Two profile rails guide the lift of a driverless carrier. Each needs a true bed on a welded post, which is neither flat nor straight enough by itself.

- Rail: 20 mm wide, 760 mm long, held by 13 M5 screws at 60 mm pitch, the first 20 mm from the end. The screws reach 7 mm beyond the rail's back.
- Post: 40 mm wide with 7.5 mm corner radii. Its face lies 7.5 mm behind the rail's back. Behind each screw its wall has a 6.6 mm hole, which gives a tap room to run out.
- The two rails stand 180 mm apart. They must lie in one plane and parallel, and each needs an edge to be pushed against.
- Load: a 77 mm runner block pulls the rail off its bed with 1 kN and pushes it 0.6 kN to either side, anywhere along the travel.
- 120 a year, two to a mast.

Welding will pull the mast out of true, so the bed must be finished afterwards. That needs spare metal in front of the post, without cutting into its wall.

I take S235 flat bar, 25 × 10 mm, sawn to the rail's 760 mm. The width equals the flat of the post, 40 − 2 × 7.5 mm, so the weld lies in the corner radii. Once it is welded on, a cutter takes 2.5 mm off the front and leaves 7.5 mm under the rail. It leaves a shoulder 2.5 mm wide and 2.5 mm high along one side, which takes side load one way; the screws' grip takes it the other. Both pads are milled in one set-up, which makes them parallel and level with each other.

The 13 holes are tapped M5 right through. With 7 mm of thread engaged, the shear area is about π × 5 × 7/2 = 55 mm². The screws are of class 8.8 and tightened to 5 N m, which pulls each with about 6 kN. Even if one screw took the whole 1 kN on top of that, the thread would see 7000/55 = 127 MPa; S235 yields in shear at about 0.58 × 235 = 136 MPa, so they must not be tightened harder. With 1 kN pulling the rail off, that one screw still grips with (6 − 1) × 0.15 = 0.75 kN, against 0.6 kN from the side.

The model, in CadQuery:

```python
"""Rail pad. Welded to a post. The seats and shoulders of both pads are milled in one set-up, on the welded mast."""

import cadquery as cq

RAIL_PAD, RAIL_SEAT = (25, 10), 7.5  # flat bar, and what is left of it under the rail
GUIDE = (20, 17.5)
GUIDE_LENGTH = 760
GUIDE_PITCH = 60
GUIDE_HOLES = 13

GUIDE_SCREWS = [(GUIDE_LENGTH - (GUIDE_HOLES - 1) * GUIDE_PITCH) / 2 + k * GUIDE_PITCH for k in range(GUIDE_HOLES)]

w, t = RAIL_PAD
pad = (
    cq.Workplane("XY")
    .polyline([
        (-w / 2, RAIL_SEAT - t),
        (-GUIDE[0] / 2, RAIL_SEAT - t),
        (-GUIDE[0] / 2, 0),
        (w / 2, 0),
        (w / 2, RAIL_SEAT),
        (-w / 2, RAIL_SEAT),
    ])
    .close()
    .extrude(GUIDE_LENGTH)
    .copyWorkplane(cq.Workplane("XZ"))
    .pushPoints([(0, z) for z in GUIDE_SCREWS])
    .hole(5)
)

result = pad
```
